The hood closes a dark optics box and carries the mirror that turns its light path from vertical to horizontal.

Datum: the turning point of the beam. x runs across, y towards the camera, z up.

- Mirror: glass, 56 x 96 x 6 mm, long side up the slope. Its face passes through the datum at 45°, rising towards +y. Its centre lies 8 mm down the slope. It rests on a 2 mm pad and is held at its edges by M3 screws.
- Box: end walls at x = -52 and 124, back wall at y = 102. Top edges are at z = 69, front edges at y = -73, the deck at z = -98.
- Sloping flanges on the box lie 8 mm behind the mirror's face. Their M4 nuts are at x = -61 and 133, 40 mm up and 60 mm down the slope.
- Foam strips, 1.5 mm thick, seal roof and front.
- No stray light; removable for cleaning.
- 1,200 yearly.

Roof, mirror support and front can be one folded sheet, which leaves no joints between them for light to enter. I use 2 mm aluminium 5052, which folds well, and anodise it black.

Two 45° bends shape it. The sloping face lies on the box's flanges, so the same plane that locates the hood also sets the mirror's angle. The roof runs at z = 70 and the front at y = -74, each 1 mm off the box's edge. That squeezes the 1.5 mm foam by a third.

The sheet is 208 mm long, enough to cover the flanges at both ends. Four 5 mm holes take the M4 screws. Four 4.2 mm holes take pressed-in standoffs, centred 2.5 mm outside the mirror's edges, so that the glass is held at its rim and needs no holes.

The front stops 0.5 mm above the deck, so the hood seats on the slope and never on its lower edge.

The part in FreeCAD (millimetres):

```python
"""Optics hood. The brief's datum, the turning point of the beam, lies here at (WELL_X, 0, BEAM_Z); the axes run the same way."""

from math import radians, sqrt, tan

import FreeCAD as App
import Part
from FreeCAD import Vector

SEAM = 0.5
SHEET = 2
DECK_Z = 260
WELL_X = 85
BEAM_Z, OPTIC_X0, OPTIC_X1, OPTIC_Y0, OPTIC_Y1, ROOF_Z = 360, 33, 209, -74, 102, 430
MIRROR_W = 56
MIRROR_L = 96
MIRROR_T = 6
MIRROR_PAD_T = 2
DECK_TOP = DECK_Z + SHEET
SLOPE_Z = BEAM_Z + (MIRROR_T + MIRROR_PAD_T) * sqrt(2)


def pos(x, y, z=0):
    return App.Placement(Vector(x, y, z), App.Rotation())


def grid(place, dx, dy, nx=2, ny=2):
    return [place * pos(dx * (i - (nx - 1) / 2), dy * (j - (ny - 1) / 2)) for i in range(nx) for j in range(ny)]


FLIP = App.Placement(Vector(), App.Rotation(Vector(1, 0, 0), 180))
AT_SLOPE = App.Placement(Vector(WELL_X, 0, BEAM_Z), App.Rotation(Vector(1, 0, 0), 45))
AT_MIRROR = AT_SLOPE * pos(0, -8)
HOOD_SCREWS = grid(AT_SLOPE * pos((OPTIC_X0 + OPTIC_X1) / 2 - WELL_X, -10, MIRROR_T + MIRROR_PAD_T + SHEET), OPTIC_X1 - OPTIC_X0 + 18, 100)
MIRROR_SCREWS = grid(AT_MIRROR * FLIP, MIRROR_W + 5, 0, 2, 1) + grid(AT_MIRROR * FLIP, 0, MIRROR_L + 5, 1)


def holes(d, places, depth=7):
    """Cylinders that go down from each place."""
    drill = Part.makeCylinder(d / 2, depth, Vector(0, 0, -depth))
    return [drill.transformed(p.toMatrix()) for p in places]


def edges_at(shape, points):
    """The edges along X through the given (y, z) points."""
    return [
        e for e in shape.Edges
        if any(abs(e.CenterOfMass.y - y) < 0.01 and abs(e.CenterOfMass.z - z) < 0.01 for y, z in points)
    ]


folds = [(ROOF_Z - SLOPE_Z, ROOF_Z), (OPTIC_Y0, SLOPE_Z + OPTIC_Y0)]
# the same folds on the outside of the sheet; each bends by 45 degrees
miter = SHEET * tan(radians(45 / 2))
outer_folds = [(folds[0][0] - miter, ROOF_Z + SHEET), (OPTIC_Y0 - SHEET, folds[1][1] + miter)]

section = [
    (OPTIC_Y1, ROOF_Z + SHEET),
    *outer_folds,
    (OPTIC_Y0 - SHEET, DECK_TOP + SEAM),
    (OPTIC_Y0, DECK_TOP + SEAM),
    *reversed(folds),
    (OPTIC_Y1, ROOF_Z),
]
points = [Vector(OPTIC_X0 - 16, y, z) for y, z in section]
hood = Part.Face(Part.makePolygon(points + points[:1])).extrude(Vector(OPTIC_X1 - OPTIC_X0 + 32, 0, 0))
hood = hood.makeFillet(SHEET, edges_at(hood, folds))
hood = hood.makeFillet(2 * SHEET, edges_at(hood, outer_folds))
hood = hood.cut(holes(5, HOOD_SCREWS) + holes(4.2, MIRROR_SCREWS, 12))

result = hood
Part.show(result)
```
